A finger lever on a wearable claw has two parallel plates with a thin ledge across them, on which the finger presses. The ledge needs backing so that it feels firm.

Distances are from the kit's centreline:
- inner plate from 4 to 6.5 mm, outer plate from 28.5 to 31 mm; both can be slotted just under the ledge;
- ledge 2.5 mm thick, reaching out to 43 mm;
- finger force 15 N, anywhere from mid-span to 37 mm out.

The part has to go in from the outside after the plates and the ledge are in place, stop at a definite depth, and hold without glue. It is used in dry classrooms, and 6,000 are needed a year.

A strip on edge gives the most stiffness for its weight, so this is a bar of 2.5 mm MDF, 36 mm long and 4 mm deep, laser-cut and standing under the ledge.

I size it as if it carried the finger alone. At mid-span 15 N × 24.5/4 gives 92 N mm, and at 37 mm out 15 × 6 gives 90 N mm. On 2.5 × 4 mm both come to about 14 MPa, and the ledge shares the load.

The last 2.5 mm at the inner end is only 3 mm deep. It enters the inner plate's slot, and the 1 mm step stops on that plate's face, which sets the depth. The full 4 mm passes through the outer plate and runs on to 40 mm, short of the ledge's edge. Tight slots hold it, and lead-ins at the ends help it through both plates.

The part in build123d (millimetres):

```python
"""Ledge rib, drawn upside down: X runs outward from the kit's centreline, and Y down from the ledge's underside."""

from math import cos, radians, sin, tan
from build123d import *

T = 2.5
END_PLAY = 0.25  # on each side of a turning plate
LEAD = 0.4  # lead-in at the corners of a tenon
DRIVE_Y = 4  # inner face of the inner plate
CHEEK_Y = 20.75
LEVER_Y = CHEEK_Y + 3 * T + END_PLAY
LEDGE_RIB_H = 4
LEDGE_RIB_TENON = 3
LEDGE_RIB_Y = 40


def rounded(points, radius=0, closed=True):
    """Lines through the points with an arc at each corner; a point is (place, radius), or (place, None) for the common radius."""
    corners = []
    for k, (p, r) in enumerate(points):
        before, after = points[k - 1][0] - p, points[(k + 1) % len(points)][0] - p
        r, half = radius if r is None else r, radians(before.get_angle(after)) / 2
        if not r or half > radians(89) or not closed and k in (0, len(points) - 1):
            corners.append((p, None, p))
            continue
        run = min(r / tan(half), 0.48 * before.length, 0.48 * after.length)
        a, b = before.normalized(), after.normalized()
        corners.append((p + a * run, p + (a + b).normalized() * run * (1 - sin(half)) / cos(half), p + b * run))
    edges = []
    for k, (start, middle, end) in enumerate(corners):
        if middle is not None:
            edges.append(Edge.make_three_point_arc(start, middle, end))
        if closed or k < len(corners) - 1:
            edges.append(Edge.make_line(end, corners[(k + 1) % len(corners)][0]))
    return Wire(edges)


class Outline(BaseSketchObject):
    """A polygon with rounded corners; a third number gives a corner its own radius."""

    def __init__(self, points, radius=0, mode=Mode.ADD):
        if sum(a[0] * b[1] - b[0] * a[1] for a, b in zip(points, [*points[1:], points[0]])) < 0:
            points = points[::-1]
        super().__init__(Face(rounded([(Vector(*p[:2]), p[2] if len(p) > 2 else None) for p in points], radius)), mode=mode)


class Tenon(Outline):
    """A rectangle with a lead-in at each corner."""

    def __init__(self, x0, x1, y0, y1):
        (x0, x1), (y0, y1) = sorted((x0, x1)), sorted((y0, y1))
        super().__init__([(x0 + LEAD, y0), (x1 - LEAD, y0), (x1, y0 + LEAD), (x1, y1 - LEAD), (x1 - LEAD, y1), (x0 + LEAD, y1), (x0, y1 - LEAD), (x0, y0 + LEAD)])


with BuildPart() as part:
    with BuildSketch():
        Tenon(DRIVE_Y + T, LEDGE_RIB_Y, 0, LEDGE_RIB_H)
        Tenon(DRIVE_Y, LEVER_Y, 0, LEDGE_RIB_TENON)
    extrude(amount=T)

result = part.part
```
